This piece carries one front wheel of a 45 kg radio-driven cooler and lets it steer. The wheel's axle and the upright steering axis cross at right angles. Take that crossing as zero.

Upwards, it turns in two nylon bushes with 10.1 mm bores, which fill heights from 21.2 to 27.6 and from 71.4 to 77.8. It enters them from below and must not drop out. A 3 mm steel steering arm with a 10.3 mm hole sits at 18.1 to 21.1 and must turn with it.

Outwards, the wheel's hub has a 10.5 mm bore and runs from 25.5 to 101, between washers 2 mm thick with 0.2 mm of play. Both washers need a stop.

The wheel's load acts at 81: 111 N standing, three times that on a kerb. Wet grass and mud. We build 4,000 a year.

The worst moment is 3 × 111 N × 81 mm = 27 N m. On a 10 mm bar with a section modulus of 98 mm³ that is 275 MPa where the bar is straight, so I choose bright S355, which yields at 355 and still welds well to the arm.

One bar bent into an L needs no joint at the corner, where the moment is greatest. The bend's radius is 15 mm, so the upright is straight again before the arm at 18.1, and the stub before the inner washer at 23.3. So tight a bend raises the stress on its inside by a third, to about 370 MPa, so on a kerb the skin there just yields. The bar still holds: its whole section gives way only at 355 MPa × 10³/6 mm³ = 59 N m, over twice the worst moment.

Holes of 3.2 mm take split pins: one at 79.5, just above the upper bush, and one at 106, outside the outer washer. A 2.5 mm hole at 22 takes a spring pin that stops the inner washer. The stub's holes run fore and aft, along the neutral axis for the wheel's weight, so they hardly weaken it. Zinc plating follows the welding of the arm.

CAD program (OpenSCAD, mm):

```openscad
// Kingpin. Upright leg along z, stub axle along y.

$fn = 96;

AXLE_D = 10;
AXLE_END = 216;
COTTER_Y = 210;
COTTER_HOLE = 3.2;  // split pins ISO 1234 3.2
KINGPIN_Y = 104;
KINGPIN_TOP = 86;
KINGPIN_BEND = 15;
KINGPIN_COTTER_Z = 79.5;
STOP_PIN_Y = 22;
STOP_PIN_HOLE = 2.5;
CHAMFER = 0.5;
eps = 0.01;

module cross_hole(y, z, d) {
    translate([0, y, z])
        rotate([0, 90, 0])
            cylinder(d = d, h = 40, center = true);
}

// Straight leg along z, chamfered at its free end, sunk by eps into the bend
module leg(d, length) {
    rotate_extrude()
        polygon([
            [0, -eps],
            [d / 2, -eps],
            [d / 2, length - CHAMFER],
            [d / 2 - CHAMFER, length],
            [0, length]
        ]);
}

module bent_rod(d, height, reach, radius) {
    translate([0, 0, radius])
        leg(d, height - radius);

    translate([0, radius, radius])
        rotate([90, 0, 90])
            rotate([0, 0, 180])
                rotate_extrude(angle = 90)
                    translate([radius, 0])
                        circle(d = d);

    translate([0, radius, 0])
        rotate([-90, 0, 0])
            leg(d, reach - radius);
}

module kingpin() {
    difference() {
        bent_rod(AXLE_D, KINGPIN_TOP, AXLE_END - KINGPIN_Y, KINGPIN_BEND);
        cross_hole(0, KINGPIN_COTTER_Z, COTTER_HOLE);
        cross_hole(COTTER_Y - KINGPIN_Y, 0, COTTER_HOLE);
        cross_hole(STOP_PIN_Y, 0, STOP_PIN_HOLE);
    }
}

kingpin();
```
